- A tyre for a small indoor robot car that steers by skidding, so it is scrubbed sideways at every turn.
- The rim, measured from its mid-plane: a bed 47.4 mm in diameter between two lips 51.5 mm in diameter. The lips' inner faces are 11.1 mm from the mid-plane at the bed and 11.4 mm at the rim of the lip; the rim's outer faces are at 13 mm.
- The axle runs 33 mm above the floor.
- The chassis, with its screw heads, starts 3 mm inboard of the rim's inner face. Beside the top of the rear tyres the battery box starts 2 mm inboard of it. Over the left rear tyre the knob of the box's switch reaches 0.3 mm past that face, and comes as near as 33.6 mm to the axle's centre line.
- Load: normally about 2 N, at worst 9 N; drive torque up to 0.08 N m.
- It must go on and come off by hand, without glue.
- 20,000 a year.

Grip and a fit by hand both call for rubber; natural rubber stretches far and recovers. The tyre is moulded round a core ring.

It is 66 mm in diameter to suit the axle height, and 26 mm wide like the rim. Two beads sit on the bed just inside the lips. They are moulded at 46.2 mm, so they stay stretched about 2.5 % and hold without glue. Passing a lip stretches them 11 % for a moment.

Between the beads the tyre is hollow, which saves rubber and lets the tread give. The hollow reaches 60.8 mm in diameter, so the beads stretch about 32 % to leave the core.

The crown is 2.6 mm thick. Thirty pitches of tread blocks and a centre groove are cut 0.8 mm deep, which leaves 1.8 mm under them. Whether the beads creep on the rim at full torque is to be tested.

CAD program (CadQuery, mm):

```python
"""Tyre."""

import cadquery as cq

TYRE_R = 33
WHEEL_W = 26
LIP_R = 25.75
SEAT_R = 23.7
LIP_T = 1.6
LIP_ROOT = 1.9
TREADS, TREAD_DEPTH, BEAD_STRETCH, BEAD_IN = 30, 0.8, 0.6, 8.4  # the beads are 2.5 % under the rim's bed


def flip(p):
    return (p[0], -p[1])


def tread_arc(depth):
    """Half of the tread's section, from the side wall to the crown, so far under the surface."""
    mid = WHEEL_W / 2
    return [(TYRE_R - 2.6 - depth * 0.3, mid - 0.3 - depth), (TYRE_R - 1.2 - depth * 0.75, mid - 1.3 - depth * 0.7), (TYRE_R - 0.5 - depth, mid - 3.2 - depth * 0.2), (TYRE_R - depth, 0)]


def tyre_carcass():
    mid, bead = WHEEL_W / 2, SEAT_R - BEAD_STRETCH
    outer, inner = tread_arc(0), [(28, mid - 2.4), (29.4, mid - 2.9), (30.1, mid - 4.2), (TYRE_R - 2.6, 0)]  # hollow
    wall = (28, mid)
    foot = [(LIP_R + 0.1, mid - 0.4), (LIP_R + 0.1, mid - LIP_T), (bead, mid - LIP_ROOT - 0.1), (bead, BEAD_IN), (26.4, mid - 3.6), inner[0]]

    profile = cq.Workplane("XZ").moveTo(*outer[2]).threePointArc(outer[1], outer[0]).threePointArc(wall, foot[0])
    for p in foot[1:]:
        profile = profile.lineTo(*p)
    profile = (
        profile.threePointArc(inner[1], inner[2])
        .threePointArc(inner[3], flip(inner[2]))
        .threePointArc(flip(inner[1]), flip(inner[0]))
    )
    for p in foot[-2::-1]:
        profile = profile.lineTo(*flip(p))
    return (
        profile.threePointArc(flip(wall), flip(outer[0]))
        .threePointArc(flip(outer[1]), flip(outer[2]))
        .threePointArc(outer[3], outer[2])
        .close()
        .revolve(360, (0, 0), (0, 1))
    )


def tread_grooves():
    """The grooves of one pitch, at +x."""
    floor = tread_arc(TREAD_DEPTH)
    outlines = [
        [(-2.7, 1), (-2.1, 1), (-2.1, 2.9), (2.6, 2.9), (2.6, 3.9), (-2.7, 3.9)],
        [(-2.3, 5.4), (1.3, 5.4), (1.9, 6.2), (2.6, 14), (1.6, 14), (1, 6.9), (0.6, 6.4), (-1.3, 6.4), (-0.8, 14), (-1.8, 14)],
    ]
    grooves = cq.Workplane("YZ").workplane(offset=TYRE_R + 1)
    for side in (1, -1):
        for outline in outlines:
            grooves = grooves.polyline([(side * x, side * y) for x, y in outline]).close()
    grooves = grooves.extrude(-4.2)

    band = (
        cq.Workplane("XZ")
        .moveTo(*floor[2])
        .threePointArc(floor[1], floor[0])
        .lineTo(floor[0][0], 15)
        .lineTo(TYRE_R + 2, 15)
        .lineTo(TYRE_R + 2, -15)
        .lineTo(floor[0][0], -15)
        .lineTo(*flip(floor[0]))
        .threePointArc(flip(floor[1]), flip(floor[2]))
        .threePointArc(floor[3], floor[2])
        .close()
        .revolve(40, (0, 0), (0, 1))
        .rotate((0, 0, 0), (0, 0, 1), -20)
    )
    return grooves.intersect(band)


centre_groove = (
    cq.Workplane("XZ")
    .polyline([(TYRE_R - TREAD_DEPTH, -0.3), (TYRE_R + 1, -0.5), (TYRE_R + 1, 0.5), (TYRE_R - TREAD_DEPTH, 0.3)])
    .close()
    .revolve(360, (0, 0), (0, 1))
)
pitch = tread_grooves().val()
tread = (
    cq.Workplane("XY")
    .polarArray(0, 180 / TREADS, 360, TREADS)
    .eachpoint(lambda loc: pitch.moved(loc))
)

result = tyre_carcass().cut(centre_groove).cut(tread)
```
